A foot works this lever to lock a caster, and a toe lifts it again. Positions are from its own 5 mm rivet, between fork legs 24 mm apart. The brake leaf turns about a point 16.5 mm ahead and 5 above; its flat upper face passes 3.05 mm from that point, slopes 52 degrees down to the rear at rest, and must be pushed 11.5 degrees steeper and held there against about 390 N. The leaf has two fixed stops, 7.1 to 9 mm ahead and 0.3 to 2.6 below, for the end of the stroke. At rest the lever is lifted against the fork's deck, 16.9 ahead and 10.5 above. Nothing may reach more than 35 mm from the rivet. Feet press with up to 100 N and stamp with 250 N. Indoor use, wet shoes; 500,000 a year.

Pushing the leaf and then holding it calls for a toggle, so I shape the lever's cheeks as cams. It is an inverted channel, 23.4 mm wide, pressed from 1.5 mm S355, case hardened for the cams and zinc plated.

Each cam nose has a 1 mm radius, centred 8.5 mm from the rivet. Over a 64-degree stroke it slides up the leaf and ends 6 degrees past dead centre, where the leaf's own push keeps the pedal down. There the cheeks' straight front faces meet the stops. A 250 N stamp puts about 250 x 27 / 6 = 1,100 N on them, shared by both cheeks.

The tread reaches 25.5 mm behind the rivet, three times the cam's arm, and its far corner stays within 28 mm. Three cross ribs, pressed 0.4 mm down into the tread, give a wet sole some grip and are shallow enough to form with the channel. In front, a 19 mm wide tongue runs forward to rest on the deck, which sets the released position.

The model, in CadQuery:

```python
"""Pedal, drawn about its rivet with the tread level, x to the rear and z up. At rest it slopes 7.5 degrees down to the rear.

The pivots and the deck's end are laid out as (x, z) from the middle of the caster's mounting face.
"""

from math import cos, radians, sin
import cadquery as cq


def polar(length, angle):
    return cq.Vector(length * cos(radians(angle)), length * sin(radians(angle)))


LEAF_PIVOT, PEDAL_PIVOT = cq.Vector(32.5, -18.5), cq.Vector(49, -23.5)
PIN_PLAY, SIDE_PLAY = 0.2, 0.3
DECK_Z = -11.5
FORK_GAP = 24
DECK_END, DECK_FOOT = (31, DECK_Z), (32.8, -14)
LEAF_RIVET, PEDAL_RIVET = (4, 2.9, 5.7, 7), (5, 3.8, 6.5, 8)
LEAF_T, LEAF_SLOPE = 1, 52
ARM_UNDER = LEAF_RIVET[0] / 2 + 0.05
ARM_TOP = ARM_UNDER + LEAF_T
PEDAL_T, PEDAL_R, PEDAL_SLOPE = 1.5, 3, 7.5
PEDAL_W = FORK_GAP - 2 * SIDE_PLAY
SEAT = cq.Vector(*DECK_END) * 0.4 + cq.Vector(*DECK_FOOT) * 0.6 - PEDAL_PIVOT
NOSE_SEAT = cq.Vector(SEAT.dot(polar(1, -PEDAL_SLOPE)), SEAT.dot(polar(1, 90 - PEDAL_SLOPE)))  # up stop, on the deck's end
PEDAL_NOSE, PEDAL_TOP, CHEEK_X, PEDAL_TIP = NOSE_SEAT.x + 0.05, NOSE_SEAT.y + PEDAL_T, -10.4, 25.5
NOSE_W, NOSE_R, NOSE_ROOT_R = 19, 1, 2
RIB_X, RIB_PITCH, RIBS, RIB_W, RIB_H = 16, 3.8, 3, 1.8, 0.4  # grip ribs, pressed into the tread
CAM_R = 1
CAM_ANGLE = -88
CAM_FLAT_ANGLE, CAM_FLAT_L, CAM_FACE_ANGLE, CAM_FACE_L = 13, 8.8, 123, 9.3
CHEEK_REAR = [(14, 2.2, 18), (24.3, 4.2, 1), (PEDAL_TIP, 6.4, 1.5)]
CHEEK_FRONT = [(CHEEK_X, 4.5, 1.5), (-5.2, 1.2, 3)]  # cut back round the leaf's stops

PIVOTS = PEDAL_PIVOT - LEAF_PIVOT
CAM_L = (ARM_TOP + CAM_R - PIVOTS.dot(polar(1, 90 - LEAF_SLOPE))) / sin(radians(CAM_ANGLE - PEDAL_SLOPE + LEAF_SLOPE))
CAM_CORNER = polar(CAM_L, CAM_ANGLE) - polar(CAM_R / sin(radians(CAM_FACE_ANGLE - CAM_FLAT_ANGLE) / 2), (CAM_FACE_ANGLE + CAM_FLAT_ANGLE) / 2)


def outline(corners):
    """A sketch from its corners: (x, y) or (x, y, radius)."""
    points = [(x, y) for x, y, *_ in corners]
    sketch = cq.Sketch().polygon([*points, points[0]])
    for x, y, *radius in corners:
        if radius:
            sketch = sketch.reset().vertices(cq.selectors.NearestToPointSelector((x, y, 0))).fillet(radius[0])
    return sketch.reset()


def both_sides(corners):
    """The corners, followed by their mirror images across the x axis."""
    return corners + [(x, -y, *radius) for x, y, *radius in reversed(corners)]


def pedal_form(inset):
    half, top = PEDAL_W / 2 - inset, PEDAL_TOP - inset
    rows = [(PEDAL_NOSE - PEDAL_W / 2, 0)]
    for rib in range(RIBS):
        x = RIB_X + rib * RIB_PITCH
        rows += [(x - RIB_W / 2, 0), (x - RIB_W / 6, -RIB_H), (x + RIB_W / 6, -RIB_H), (x + RIB_W / 2, 0)]
    sections = []
    for x, lift in [*rows, (PEDAL_TIP + PEDAL_W / 2, 0)]:
        section = outline([(-half, -PEDAL_W), (half, -PEDAL_W), (half, top + lift, PEDAL_R - inset), (-half, top + lift, PEDAL_R - inset)])
        sections.append(section.moved(cq.Location(cq.Vector(0, 0, x))))
    return cq.Workplane("YZ").placeSketch(*sections).loft(ruled=True)


def cheek_edge():
    """The cheek's lower edge, front to rear: face, nose and flat of the cam, then the sweep to the tip."""
    face, heel = CAM_CORNER + polar(CAM_FACE_L, CAM_FACE_ANGLE), CAM_CORNER + polar(CAM_FLAT_L, CAM_FLAT_ANGLE)
    return [*CHEEK_FRONT, (face.x, face.y, PEDAL_R), (CAM_CORNER.x, CAM_CORNER.y, CAM_R), (heel.x, heel.y, CAM_R), *CHEEK_REAR]


under_nose = PEDAL_TOP - PEDAL_R
side = outline([(PEDAL_NOSE, PEDAL_W), (PEDAL_NOSE, under_nose), (CHEEK_X, under_nose), *cheek_edge(), (PEDAL_TIP, PEDAL_W)])
side = side.circle((PEDAL_RIVET[0] + PIN_PLAY) / 2, mode="s").reset()

# the release nose
plan = outline(both_sides([(PEDAL_NOSE, NOSE_W / 2, NOSE_R), (CHEEK_X, NOSE_W / 2, NOSE_ROOT_R), (CHEEK_X, PEDAL_W), (PEDAL_TIP, PEDAL_W)]))

result = (
    pedal_form(0)
    .cut(pedal_form(PEDAL_T))
    .intersect(cq.Workplane("XZ").placeSketch(side).extrude(PEDAL_W, both=True))
    .intersect(cq.Workplane("XY").placeSketch(plan).extrude(PEDAL_W, both=True))
)
```
